Wheel bearings under our turntable are greased from the floor, through a 125 mm opening in the deck. Please design the holder for one grease nipple below that opening.

It hangs on a lifting rib, a 12 mm upright plate 176 mm long that crosses under the middle of the opening. Take the rib's lower edge as datum: the deck's underside is 135 mm above it, and the rib's 50 mm shackle eye is centred 80 mm above it. The shackle must still go in.

The nipple has an M12 × 1 thread, 7 mm long, and points up so that a gun comes straight down on it. An elbow with the same thread and length enters from below and leads the grease on through a 6 mm tube. The gun pushes and tugs at the nipple, and the floor above is hosed down. We need 100 a year.

One threaded hole right through a plate can serve as nipple seat, passage and elbow seat at once. The block is therefore a flat piece of S235, cut by laser, tapped M12 × 1 and welded under the rib's lower edge.

It is 20 mm thick: 7 mm of thread for the nipple, 7 for the elbow and 6 between them. In plan it measures 72 × 66 mm. The 72 mm lie along the rib and give a weld on both of its sides, long enough for a tugging gun.

The hole is 30 mm out from the rib's middle. That leaves the nipple 24 mm from the rib's face and well inside the opening's 62.5 mm radius, so the gun comes down freely. Since the block lies wholly below the rib, its top is 55 mm under the shackle eye's lower edge.

The part in FreeCAD (millimetres):

```python
"""Idle block. z = 0 is its underside, so the rib's lower edge lies at z = 20. x runs along the rib, and y outward from the middle of its thickness."""

import FreeCAD as App
import Part
from FreeCAD import Vector

NIPPLE_D = 12
BLOCK_T = 20
BLOCK_EDGE = 18
BLOCK_NIPPLE_X = 18
BLOCK_NIPPLE_Y = 30
IDLE_NIPPLES = [(0, BLOCK_NIPPLE_Y)]
holes = IDLE_NIPPLES

near = min(0, *[y for x, y in holes]) - BLOCK_EDGE
half_width = BLOCK_NIPPLE_X + BLOCK_EDGE
block = Part.makeBox(2 * half_width, BLOCK_NIPPLE_Y + BLOCK_EDGE - near, BLOCK_T, Vector(-half_width, near, 0))
corners = [e for e in block.Edges if abs(e.CenterOfMass.z - BLOCK_T / 2) < 1e-6]
block = block.makeFillet(10, corners)
for x, y in holes:
    block = block.cut(Part.makeCylinder(NIPPLE_D / 2, BLOCK_T, Vector(x, y, 0)))

result = block
Part.show(result)
```
